Inside each wing panel of a drone, a swept spar has to pass its bending into a straight tube that leads to the body. This part joins the two.

- Datum: the point where both axes cross, on the chord plane.
- Straight tube: 14 mm outside, running spanwise right through, from 88 mm inboard to 69 mm outboard.
- Spar: 8 mm outside, swept 35° aft of spanwise, starting 22 mm from the datum.
- Both tubes are glued in; allow 0.2 mm of glue all round.
- Bending where the spar starts: 7 N m, upward, in a 4 g gust.
- Room: 12 mm above and below the chord plane.
- One shape must serve left and right wings.
- Closed in foam, dry, up to 40 °C. 600 a year.

Two tubes at 35° call for two sockets in one body, a shape that suits printing in PA12 powder.

The spar's socket has a 3 mm wall round an 8.4 mm bore, 14.4 mm outside. Where the spar starts, the nylon alone must carry the 7 N m: 7,000 / 259 mm³ = 27 MPa, against roughly 45 MPa for PA12. The spar goes in 38 mm, nearly five diameters, so the glue and the walls bear on a long lever.

The collar on the straight tube is 48 mm long with a 2 mm wall, 18.4 mm outside, which stays inside the 12 mm of room each way. A 3 mm web fills the angle between the sockets. Each bore is countersunk at the mouth where its tube goes in, so tubes and glue enter easily.

The part is alike above and below the chord plane. Turned over, it fits the other wing.

The model, in FreeCAD:

```python
"""Spar knuckle."""

import math

import FreeCAD as App
import Part
from FreeCAD import Vector

WIDE_GLUE = 0.2
FRONT_X, REAR_X = 330, 130
SLEEVES = {FRONT_X: (14, 12.2), REAR_X: (12, 10.2)}
SPAR_D = 8
SPAR_SWEEP = 35
SPAR_START = 22
KNUCKLE_BACK = 10
KNUCKLE_L = 48
KNUCKLE_REACH = 60
KNUCKLE_WALL = 3
COLLAR_WALL = 2
SPAR = App.Rotation(Vector(0, 0, 1), SPAR_SWEEP).multVec(Vector(0, 1, 0))


def across(x, d, y0, y1, z=0):
    """A spanwise round."""
    return Part.makeCylinder(d / 2, y1 - y0, Vector(x, y0, z), Vector(0, 1, 0))


def countersunk(d, depth, mouth, direction):
    """The cutters of a round hole with a 60 degree countersink at its mouth."""
    sink = d / 2 + 1
    return [
        Part.makeCylinder(d / 2, depth, mouth, direction),
        Part.makeCone(sink, 0, sink / math.tan(math.radians(30)), mouth, direction),
    ]


collar, socket = SLEEVES[FRONT_X][0] + 2 * WIDE_GLUE, SPAR_D + 2 * WIDE_GLUE
tip = SPAR * KNUCKLE_REACH

part = across(0, collar + 2 * COLLAR_WALL, -KNUCKLE_BACK, KNUCKLE_L - KNUCKLE_BACK)
spar_tube = Part.makeCylinder(socket / 2 + KNUCKLE_WALL, KNUCKLE_REACH, Vector(0, 0, 0), SPAR)

low = -KNUCKLE_WALL / 2
web = Part.Face(Part.makePolygon([
    Vector(0, 0, low),
    Vector(0, KNUCKLE_L - KNUCKLE_BACK - 2, low),
    Vector(0.92 * tip.x, 0.92 * tip.y, low),
    Vector(0, 0, low),
])).extrude(Vector(0, 0, KNUCKLE_WALL))

part = part.fuse(spar_tube).removeSplitter()
part = part.fuse(web).removeSplitter()

for cutter in countersunk(collar, KNUCKLE_L + 1, Vector(0, -KNUCKLE_BACK, 0), Vector(0, 1, 0)):
    part = part.cut(cutter)
for cutter in countersunk(socket, KNUCKLE_REACH - SPAR_START, tip, SPAR * -1):
    part = part.cut(cutter)

result = part.removeSplitter()
Part.show(result)
```
